A toy quadcopter of 75 g lands on the lower ends of its four motor pods, and each needs a foot that grips a polished table, leaves no mark and softens the landing. Standing, a foot carries 0.18 N; in the worst fall, 1 m onto one foot, 0.7 J arrives there.

Each pod ends in a flat face 5.2 mm across. In its middle is a 2.2 mm hole through a 1.4 mm wall. Behind the wall the space is at least 4.8 mm across and 5 mm high, with motor leads above that. Nothing else on the craft hangs lower than the pods' faces.

The foot is fitted from outside by hand, after the motor is in, and must stay in when children pick at it. Quantity: 400,000 a year, for indoor use.

Silicone gives grip without marking, and is soft enough to be pushed through a hole smaller than itself. So the foot is one piece with its own barb, pressed in a shut mould; the barb strips out of the cavity by stretching.

The stem is 2.4 mm thick in the 2.2 mm hole, which takes out any rattle. Its neck is 1.4 mm long, the same as the wall. The barb behind is 3 mm across and so catches 0.4 mm all round; it tapers to 1.6 mm to find the hole. It ends 1.3 mm above the wall, well clear of the leads.

Below the pod stands a pad 4.4 mm across at the shoulder and 2.6 mm high, narrowing slightly to a sole with a rounded edge. The pad softens ordinary landings. In a 1 m fall it is too small to absorb much, and the pod takes the rest.

The part in FreeCAD (millimetres):

```python
"""Foot, upright: its sole stands at z = 0, and the pod's lower face lies at POD_END."""

import FreeCAD as App
import Part
from FreeCAD import Vector

POD_END = 2.6
FOOT_R, FOOT_STEM_D, FOOT_NECK, FOOT_BARB = 2.2, 2.4, 1.4, (3, 1.3)  # the barb's diameter and height

r, barb, neck = FOOT_STEM_D / 2, FOOT_BARB[0] / 2, POD_END + FOOT_NECK
top = neck + FOOT_BARB[1]
points = [(0, 0), (FOOT_R - 0.3, 0), (FOOT_R, POD_END), (r, POD_END), (r, neck), (barb, neck), (barb, neck + 0.3), (r - 0.4, top), (0, top), (0, 0)]
section = Part.Face(Part.makePolygon([Vector(x, 0, z) for x, z in points]))
foot = section.revolve(Vector(0, 0, 0), Vector(0, 0, 1), 360)

sole_edges = [e for e in foot.Edges if isinstance(e.Curve, Part.Circle) and abs(e.CenterOfMass.z) < 1e-4]
foot = foot.makeFillet(0.7, sole_edges)

result = foot
Part.show(result)
```
